Children draw on a chalkboard on the veranda of a playhouse, and the chalk needs a home on the board itself. The board is smooth painted plywood, only 4 mm thick on thin wall boards, so please don't rely on screws.

Datum is the lower left inner corner of the board's frame. The drawing area is 450 mm square, and the frame stands 12 mm proud of it. The holder goes in this corner, with its middle 55 mm to the right and its bottom 9 mm up. The door beside the board opens flat over it: its free edge then lies 61 mm to the right of the datum and, at the holder's height, its face is 24 mm off the drawing area. It should hold a few sticks of ordinary chalk where a small child can see and grasp them. Expect tugging, damp air and some sun. 3,000 a year.

With no screws allowed, the holder has to stick, and glue wants area. The back plate is therefore 56 mm wide and 120 mm tall, twice the height of the pocket in front of it. The extra height also resists a child pulling the rim outward, which peels from the top.

The pocket stands 20 mm off the board. Inside it is about 51 x 15 mm at the mouth and 57 mm deep, so four sticks stand side by side with their ends showing.

The place in the brief is wrong for the door. With the holder there, the door opened flat lies over its right 22 mm with only 4 mm to spare, and nothing stops it sooner, so a door thrown open strikes the holder and any fingers on it. To end at the door's edge, a holder in that place could be only 12 mm wide. I therefore place it 25 mm further left, with its middle 30 mm from the frame. It stands 2 mm clear of the frame and ends 3 mm short of the door's edge. This departs from the brief's 55 mm, so the lead engineer has to agree to it before any are fitted. Fingers reaching round the holder's right side can still meet the door, as they can wherever it covers the board.

I mould it in ASA, which keeps its colour outdoors better than ABS. The walls are about 2 to 3.5 mm. The mould parts at the back face, and a slide drawn out upward forms the inside, which widens slightly towards the top to release it. The front edges are rounded for passing elbows. There is no drain, so chalk dust has to be wiped out.

The part in CadQuery (millimetres):

```python
"""Chalk pocket.

The origin is the middle of the bottom edge at the back, not the frame's corner.
It is stuck on 30 mm to the right of that corner, clear of the open door, and 9 mm up.
Y points up and Z out from the board.
"""

from math import radians, tan
import cadquery as cq

POCKET_W = 56
POCKET_H = 60
POCKET_BACK = 120
POCKET_D = 20
POCKET_WALL = 2.5
POCKET_R = 8


def pocket_room(top=POCKET_BACK):
    """What the mould's slide leaves open: the pocket's inside and the face of its back plate."""
    draft = tan(radians(0.6))
    sections = [
        cq.Sketch()
        .rect(
            POCKET_W - 2 * POCKET_WALL - 1 + 2 * draft * y,
            POCKET_D - 2 * POCKET_WALL - 1.5 + 2 * draft * y,
        )
        .vertices()
        .fillet(POCKET_WALL / 2)
        .moved(cq.Location((0, 0, -y)))
        for y in (POCKET_WALL, top)
    ]
    return cq.Workplane("XZ", origin=(0, 0, POCKET_D / 2 + 0.3)).placeSketch(*sections).loft()


room = pocket_room()
back = (
    cq.Workplane("XY", origin=(0, POCKET_BACK / 2, 0))
    .sketch()
    .rect(POCKET_W, POCKET_BACK)
    .vertices()
    .fillet(POCKET_R)
    .finalize()
    .extrude(POCKET_WALL, taper=1)
)
piece = (
    cq.Workplane("XY", origin=(0, POCKET_H / 2, 0))
    .sketch()
    .rect(POCKET_W, POCKET_H)
    .vertices()
    .fillet(POCKET_R / 2)
    .finalize()
    .extrude(POCKET_D, taper=1)
    .faces(">Z")
    .edges()
    .fillet(POCKET_R / 2 - 0.5)
    .union(back)
    .cut(room)
)

result = piece
```
